In weightlessness the propellant in a spherical tank drifts, and four of these parts must lead it to a pickup near the aft pole. From the tank's centre, the wall's inside is at radius 98.5 mm and the inner faces of the two end bosses are at 92.3 mm. Within 30 mm of the axis the wall is flat at each pole, with its inside at 93.8 mm. An 8 mm titanium tube runs along the axis, with its inlets close to the aft end. At the equator a titanium brace ring has a slot for each part, starting 74.7 mm from the axis. The parts stand at right angles to each other and are welded to tube and ring before the tank is closed. They are wetted by ADN monopropellant and see 30 g at launch. The yearly need is eight.

Liquid without weight clings to narrow gaps, so the part is a flat crescent that follows the wall from pole to pole, 1.5 mm away from its round part. Its outer edge has a radius of 97 mm.

The inner edge is an arc of 75 mm radius, set 4 mm toward the fore end. The crescent is therefore about 22 mm wide at the equator and widens toward the aft pole, which draws the liquid to the inlets. The inner edge also comes 74.9 mm from the axis at the equator, so it just clears the bottom of the ring's slot.

Both ends are cut square at 90.8 mm, 1.5 mm short of the bosses and 3 mm short of the flat wall round them, where the wider gap draws the liquid less strongly. They meet the tube over 12 mm at the fore end and 20 mm aft, enough for a weld at each.

As drawn, the part therefore misses its need with the last of the liquid, which stays in the narrow gap about 30 mm from the axis instead of going on to the inlets. The aft end must be stepped: from 12 mm off the axis outward it must reach 92.3 mm, which leaves 93.8 - 92.3 = 1.5 mm to the flat wall too. The step clears the boss, whose inner end has a radius of 10 mm, and the weld to the tube stays as it is.

It is laser-cut under argon from 1.2 mm titanium grade 2, which welds to tube and ring. It weighs about 30 grams, so launch loads its welds with only 9 N.

CAD program (FreeCAD, mm):

```python
"""Vane. Runs from pole to pole and widens aft, so that in weightlessness it leads the liquid to the tube's inlets"""

import math
import FreeCAD as App
import Part
from FreeCAD import Vector

TANK_R = 100
TANK_WALL = 1.5
TANK_FLAT = 30
TANK_DEPTH = math.sqrt((TANK_R - TANK_WALL) ** 2 - TANK_FLAT**2)
PICKUP_D = 8
VANE_T, VANE_W, VANE_TAPER, VANE_GAP, VANE_END = 1.2, 22, 4, 1.5, 3
VANE_R = TANK_R - TANK_WALL - VANE_GAP


def vane_outline():
    """x runs from the tank's axis; the origin is the tank's centre, the aft pole lies toward +y."""
    inner_r = VANE_R - VANE_W
    x_min = PICKUP_D / 2
    y_end = TANK_DEPTH - VANE_END
    x_end = math.sqrt(VANE_R**2 - y_end**2)
    y_inner = math.sqrt(inner_r**2 - x_min**2)

    fore_in = Vector(x_min, -y_end, 0)
    fore_out = Vector(x_end, -y_end, 0)
    aft_out = Vector(x_end, y_end, 0)
    aft_in = Vector(x_min, y_end, 0)
    inner_aft = Vector(x_min, y_inner - VANE_TAPER, 0)
    inner_fore = Vector(x_min, -y_inner - VANE_TAPER, 0)

    edges = [
        Part.LineSegment(fore_in, fore_out).toShape(),
        Part.Arc(fore_out, Vector(VANE_R, 0, 0), aft_out).toShape(),
        Part.LineSegment(aft_out, aft_in).toShape(),
        Part.LineSegment(aft_in, inner_aft).toShape(),
        Part.Arc(inner_aft, Vector(inner_r, -VANE_TAPER, 0), inner_fore).toShape(),
        Part.LineSegment(inner_fore, fore_in).toShape(),
    ]
    return Part.Face(Part.Wire(edges))


vane = vane_outline().extrude(Vector(0, 0, VANE_T))

result = vane
Part.show(result)
```
